- Left side member of the welded base under a standing show figure; 20 a year.
- Datum: the rail's front end, which butts against a 40 x 40 tube lying across.
- Two 40 x 40 cross members butt against its inner side, centred 560 and 1,200 behind the datum.
- A 100 x 100 foot pad is welded on top, centred at 1,095. It can bring 500 N, acting 130 ahead of the pad's middle.
- Two M12 blind rivet nuts (16 mm hole, sheet 1 to 4 mm) go in from below at 120 and 960, for floor brackets.
- A 6 mm plywood deck is held from below by 4.2 mm tapping screws at 50, 410, 720 and 1,040.
- Damp sites, some rain.

The neighbours are 40 mm tubes, so a 40 x 40 box section lies flush with them above and below and needs no packing on the deck. It is sawn square from S235, 1,220 long, which brings its rear end level with the back of the last cross member.

The offset foot load gives 500 × 130 = 65 N·m. With a 1.5 mm wall that is 23 MPa in the plain tube and about 31 MPa at the rear 16 mm hole, where part of the lower wall is missing. S235 yields at 235 MPa, so a thicker wall would only add weight. The 1.5 mm wall also lies within the rivet nuts' grip.

All holes go through the lower wall only, so the top stays closed to water. The deck screws cut their own thread in 3.3 mm pilots. The rail is primed after the base is welded.

The part in CadQuery (millimetres):

```python
"""Left rail."""

import cadquery as cq

BASE_TUBE = 40
BASE_BOX = (BASE_TUBE, BASE_TUBE, 1.5)
RAIL_ENDS = (700, 850)
FOOT_X = {"left fore": -540, "right fore": -540, "left hind": 575, "right hind": 785}
ANCHOR = 16
ANCHORS_X = (-400, 440)
DECK_PILOT = 3.3
DECK_SCREWS_X = (-470, -110, 200, 520)

FRONT_X = FOOT_X["left fore"]

width, height, wall = BASE_BOX
start = FRONT_X + BASE_TUBE / 2
length = RAIL_ENDS[0] - start

bore = (
    cq.Workplane("XY")
    .box(length, width - 2 * wall, height - 2 * wall, centered=(False, True, True))
    .edges("|X")
    .fillet(1)
)
bar = (
    cq.Workplane("XY")
    .box(length, width, height, centered=(False, True, True))
    .edges("|X")
    .fillet(wall + 1)
    .cut(bore)
)

underside = cq.Workplane("XY", origin=(0, 0, -height / 2))
anchors = (
    underside.pushPoints([(x - start, 0) for x in ANCHORS_X])
    .circle(ANCHOR / 2)
    .extrude(height / 2)
)
pilots = (
    underside.pushPoints([(x - start, 0) for x in DECK_SCREWS_X])
    .circle(DECK_PILOT / 2)
    .extrude(height / 2)
)

result = bar.cut(anchors).cut(pilots)
```
